Fitters take off the robot's rear panel to reach the battery wiring, and need something to pull it by. People will also hold on to it when they steady the robot, so count on 500 N from a gloved hand in any direction.

The panel is 3 mm aluminium 5052-H32. It has two 5.5 mm holes on a level line, 140 mm apart, and M5 × 12 screws come through from inside. Nothing may stand further out than 50 mm from the panel's outer face. A camera housing begins 33 mm above the line of the holes.

It lives outdoors, in rain and road salt. We build 20 robots a year with one on each.

A bent rod is the plainest answer: no joints, and nothing to make but two bends, two threads and four flat washers. I choose stainless steel 304, which needs no paint where hands would wear it off.

The rod is 10 mm thick. Taken as a beam on two supports, 500 N in the middle gives 500 × 140 / 4 = 17,500 N mm, or 178 MPa, below the yield of about 210. The fixed ends reduce that further when the pull is straight out. Up or down, each end can turn on its one screw, so the 178 MPa stands.

The panel is the weak spot. 500 N up or down, 40 mm out, puts 500 × 40 / 2 = 10,000 N mm on each foot. Round a 10 mm foot that bends the 3 mm sheet to 3 × 10,000 / (π × 5 × 3²) = 212 MPa, past its yield of about 190: with the feet straight on the panel, it starts to buckle in round them at about 450 N. So each foot gets a stainless 304 washer 30 mm across and 3 mm thick on each side of the panel, cut from sheet with a 5.5 mm hole. They put the rod 3 mm further out, which makes 500 × 43 / 2 = 10,750 N mm, and the sheet bears 3 × 10,750 / (π × 15 × 3²) = 76 MPa. Through two washers and the panel, M5 × 12 screws would reach only 3 mm into the rod. I ask the panel's designer for M5 × 20 in their place, and for a clear circle of 30 mm round each hole on the inside.

The rod's middle line stands 40 mm from the face of its feet, and so 43 mm from the panel. That leaves 38 mm for gloved fingers and keeps the outside at 48 mm. The bends have a 15 mm radius on the middle line. Each end is cut square and tapped M5, 12 mm deep; the M5 × 20 screws use 11 mm of it after passing the panel and both washers.

The rod, without its washers, in build123d (millimetres):

```python
"""Rear handle. z = 0 is the face of the feet, which stand on 3 mm washers, and z runs outward from the panel; x runs along the line of the holes, from midway between them, and y points up."""

import functools
import math
from build123d import *

def grid(us, vs):
    return [(u, v) for u in us for v in vs]


def both(size, about=0):
    return (about - size, about + size)


PITCH = {3: 0.5, 4: 0.7, 5: 0.8, 6: 1, 8: 1.25, 10: 1.5, 12: 1.75}
HANDLE_Y = 70
HANDLE_OUT = 40
HANDLE_D = 10
HANDLE_BEND = 15
HANDLE_THREAD = 12
WAY = {"X": Vector(1, 0, 0), "Y": Vector(0, 1, 0), "Z": Vector(0, 0, 1)}


def across(axis, at):
    return {"X": Plane.YZ.offset(at), "Y": Plane.XZ.offset(-at), "Z": Plane.XY.offset(at)}[axis]


def discs(points, d):
    with BuildSketch() as sketch:
        with Locations(*points):
            Circle(d / 2)
    return sketch.sketch


def disc(d, at=(0, 0)):
    return discs([at], d)


def pad(axis, sketch, a, b, mode=Mode.ADD):
    extrude(across(axis, min(a, b)) * Sketch(sketch.faces()), amount=abs(b - a), dir=WAY[axis], mode=mode)


def pocket(axis, sketch, a, b):
    pad(axis, sketch, a, b, Mode.SUBTRACT)


def drill(axis, points, d, a, b):
    pocket(axis, discs(points, d), a, b)


def tap(axis, points, d, face, to):
    """Blind threads from the face, with the core hole running on under them."""
    drill(axis, points, d, face, to)
    drill(axis, points, d - PITCH[d], to, to + math.copysign(2 * PITCH[d], to - face))


@functools.cache
def make_rear_handle():
    with BuildPart() as part:
        with BuildLine(Plane.XZ) as path:
            FilletPolyline((-HANDLE_Y, 0), (-HANDLE_Y, HANDLE_OUT), (HANDLE_Y, HANDLE_OUT), (HANDLE_Y, 0), radius=HANDLE_BEND)
        sweep(disc(HANDLE_D, (-HANDLE_Y, 0)), path.line)
        tap("Z", grid(both(HANDLE_Y), (0,)), 5, 0, HANDLE_THREAD)
    return part.part


result = make_rear_handle()
```
